Four identical arms a year carry the motors of a 1.2 kg quadcopter. Measure along the arm from the motor's axis toward the fuselage. The motor's base is 24.5 mm across, with M3 threads on a cross of 16 and 19 mm diameter, set at 45° to the arm. It needs a 7 mm opening under its shaft, and its three 1.5 mm wires leave downward 9.4 mm from the axis. The fuselage floor rests on the arm from 70.7 mm inward; M3 screws hold it there at 78 mm, 10 mm to each side, and at 85.5 mm on the centre line. A three-pole connector, 5.2 x 11.5 mm with its long side across the arm, stands on top at 76.5 mm, pushed down by hand when mated. The opposite arm leaves room up to 91 mm. Full thrust is 7.5 N upward, and no wire may show on top.

Stiffness and crashes decide this arm, not thrust. At the floor's edge 7.5 x 70.7 = 530 N mm meets a section 28 mm wide and 3 thick with a groove in it (I = 56 mm⁴), which gives 15 MPa. Aluminium 7075-T6 bends no less than 6061, but yields at nearly twice the stress in a crash.

The arm is about 20 mm wide behind the motor, to cover less of the propeller's stream, and widens to 28 where the moment is greatest. The motor end is 31 mm wide.

The wires drop through a slot and run in a groove 5.6 mm wide and 1.6 deep on the underside, which leaves 1.4 mm of metal above them. They come up through a slot of 3.6 x 10 mm. That is smaller than the connector, so its rim stands on the arm and takes the push of mating. Every feature can be routed from the underside in one set-up.

The slot behind the motor ends at 17.7 mm, 5.5 mm past the edge of the motor's base, and left open it would show the wires from above. If it ended under the base, they would have less than 3 mm to turn into the groove. So it keeps its length, and once the motor is screwed on and the wires lie in the groove, this open end, 5.6 mm wide, is filled flush with black neutral-cure silicone, which gives off no acid to attack the metal. To change a motor, the filling is cut out with a knife and renewed.

The model, in FreeCAD:

```python
"""Arm."""

import FreeCAD as App
import Part
from FreeCAD import Vector
from math import cos, radians, sin, tan

SIDES = (-1, 1)
M3_CLEAR = 3.4
MOTOR_PATTERN = (16, 19)  # standard 16 x 19 cross of M3 holes
ARM_T = 3
ARM_HALF = [(-19.5, 8, 9), (-8, 15.5, 12), (10, 15.5, 12), (24, 10, 20), (71, 14, 20), (83, 14, 4), (90, 7, 3)]  # x, y, corner radius
SHAFT_ROOM = 7
ROOT_OUTER, ROOT_SPREAD, ROOT_INNER = 78, 10, 85.5  # two screws side by side, and one on the centre line
ROOT_HOLES = [(ROOT_OUTER, -ROOT_SPREAD), (ROOT_OUTER, ROOT_SPREAD), (ROOT_INNER, 0)]
PLUG_AT, PLUG_SLOT = 76.5, (3.6, 10)  # passes the wires; the plug stands on its rim
GROOVE_W, GROOVE_DEPTH = 5.6, 1.6  # for the three motor wires
LEAD_SLOT_AT, LEAD_SLOT_L, GROOVE_END = 12.2, 11, PLUG_AT - GROOVE_W / 2  # black silicone fills the slot's end behind the motor


def turned(x, z, angle):
    """A point of a plane, turned from its first axis toward its second."""
    c, s = cos(radians(angle)), sin(radians(angle))
    return x * c - z * s, x * s + z * c


MOTOR_HOLES = [turned(side * span / 2, 0, angle) for span, angle in zip(MOTOR_PATTERN, (45, 135)) for side in SIDES]


def arm_outline():
    corners = ARM_HALF + [(x, -y, r) for x, y, r in reversed(ARM_HALF)]
    corners.reverse()
    points = [Vector(x, y, -ARM_T) for x, y, _ in corners]
    arcs = []
    for i, (_, _, r) in enumerate(corners):
        p = points[i]
        to_last = (points[i - 1] - p).normalize()
        to_next = (points[(i + 1) % len(points)] - p).normalize()
        half = to_last.getAngle(to_next) / 2
        inward = (to_last + to_next).normalize()
        reach = r / tan(half)
        arcs.append((p + to_last * reach, p + inward * (r / sin(half) - r), p + to_next * reach))
    edges = []
    for i, (start, middle, end) in enumerate(arcs):
        edges.append(Part.Arc(start, middle, end).toShape())
        edges.append(Part.LineSegment(end, arcs[(i + 1) % len(arcs)][0]).toShape())
    return Part.Face(Part.Wire(edges))


def slot(x1, y1, x2, y2, width, height):
    """A slot between two end centres, up from the arm's underside."""
    a, b = Vector(x1, y1, -ARM_T), Vector(x2, y2, -ARM_T)
    along = (b - a).normalize() * (width / 2)
    across = Vector(-along.y, along.x, 0)
    wire = Part.Wire([
        Part.LineSegment(a - across, b - across).toShape(),
        Part.Arc(b - across, b + along, b + across).toShape(),
        Part.LineSegment(b + across, a + across).toShape(),
        Part.Arc(a + across, a - along, a - across).toShape(),
    ])
    return Part.Face(wire).extrude(Vector(0, 0, height))


arm = arm_outline().extrude(Vector(0, 0, ARM_T))

cuts = [Part.makeCylinder(SHAFT_ROOM / 2, ARM_T, Vector(0, 0, -ARM_T))]
for x, y in MOTOR_HOLES + ROOT_HOLES:
    cuts.append(Part.makeCylinder(M3_CLEAR / 2, ARM_T, Vector(x, y, -ARM_T)))
lead_half = (LEAD_SLOT_L - GROOVE_W) / 2
cuts.append(slot(LEAD_SLOT_AT - lead_half, 0, LEAD_SLOT_AT + lead_half, 0, GROOVE_W, ARM_T))
plug_half = (PLUG_SLOT[1] - PLUG_SLOT[0]) / 2
cuts.append(slot(PLUG_AT, -plug_half, PLUG_AT, plug_half, PLUG_SLOT[0], ARM_T))
arm = arm.cut(cuts)

arm = arm.cut(slot(LEAD_SLOT_AT, 0, GROOVE_END, 0, GROOVE_W, GROOVE_DEPTH))

result = arm.removeSplitter()
Part.show(result)
```
